Twenty of these floor layers a year go into round electric furnaces that are built for 1700 °C and run at 1450 °C, and at 1550 °C for half an hour. The layer lies in a steel shell of 521 mm bore on a flat fibre floor; on a plane 50 mm above that floor it carries two wall rings, 300/400 and 401/520 mm in diameter, each keyed by two pins 8 x 30 mm, half sunk, at y = ±180 and ±230 from the furnace axis, and two round-ended piers 120 x 20 mm along x at y = ±30, whose feet stand 5 mm below the plane under about 90 N in all. Three rod heaters lie along x at y = -60, 0 and 60 with their axes 11 mm above the plane; their hot parts, 6 mm thick and 250 mm long with the tapers, soften, sag by an estimated 10 to 19 mm, and must touch nothing.

The sagging rods decide the shape. A rod's underside starts 8 mm above the plane, so on a flat board even a 10 mm sag would touch. I cut a trench 20 mm deep under each rod, which gives 28 mm of room and leaves 30 mm of board below. The trenches are 250 mm long, as the hot parts with their tapers, and 20 mm wide, which leaves 7 mm on each side of a rod.

Ceramic fibre board of the 1800 °C grade insulates at this heat; the common 1260 °C grade would shrink and crack. It is soft enough to rout dry, under extraction and with a P3 mask, because its dust harms the lungs. It is also strong enough: the piers press with 90 / (2 x 2050) = 0.02 MPa. Their seats are 122 x 22 mm and 5 mm deep, with 1 mm of play all round, and a 9 mm web stands between each seat and the next trench.

Four holes, 8 mm wide and 15 mm deep, take half of each pin. They are drilled in a jig, so that the rings' heater holes line up with the trenches.

The part in build123d (millimetres):

```python
"""Hearth board. Soft at heat, each rod heater's hot part hangs in a trench like a chain, 10 to 19 deep with 28 of room, and touches nothing."""

from build123d import *

LINING_D = 520
BOARD_T = 50
PIER_L = 120
PIER_W = 20
PIER_SUNK = 5
PIER_PLAY = 2
ROD_HEATER_PITCH = 60
ROD_HEATER_YS = (-ROD_HEATER_PITCH, 0, ROD_HEATER_PITCH)
PIER_YS = (-ROD_HEATER_PITCH / 2, ROD_HEATER_PITCH / 2)
TRENCH_L = 250
TRENCH_W = 20
TRENCH_DEEP = 20
RING_PIN_D = 8
RING_PIN_L = 30
HOT_PIN_Y = 180
BACKING_PIN_Y = 230
Z = Vector(0, 0, 1)
LOW = (Align.CENTER, Align.CENTER, Align.MIN)
CUT = Mode.SUBTRACT


def drill(points, d, depth, way=-Z):
    add([Solid.make_cylinder(d / 2, depth, Plane(origin=Vector(p), z_dir=way)) for p in points], mode=CUT)


def pier_seats(z, depth):
    with BuildSketch(Plane.XY.offset(z), mode=Mode.PRIVATE) as seats:
        with Locations(*[(0, y) for y in PIER_YS]):
            SlotOverall(PIER_L + PIER_PLAY, PIER_W + PIER_PLAY)
    extrude(seats.sketch, depth, mode=CUT)


def ring_pins(y, z=0):
    return [(0, -y, z), (0, y, z)]


with BuildPart() as board:
    Cylinder(LINING_D / 2, BOARD_T, align=LOW)
    pier_seats(BOARD_T, -PIER_SUNK)
    with BuildSketch(Plane.XY.offset(BOARD_T)):
        with Locations(*[(0, y) for y in ROD_HEATER_YS]):
            SlotOverall(TRENCH_L, TRENCH_W)
    extrude(amount=-TRENCH_DEEP, mode=CUT)
    drill(ring_pins(HOT_PIN_Y, BOARD_T) + ring_pins(BACKING_PIN_Y, BOARD_T), RING_PIN_D, RING_PIN_L / 2)

result = board.part
```
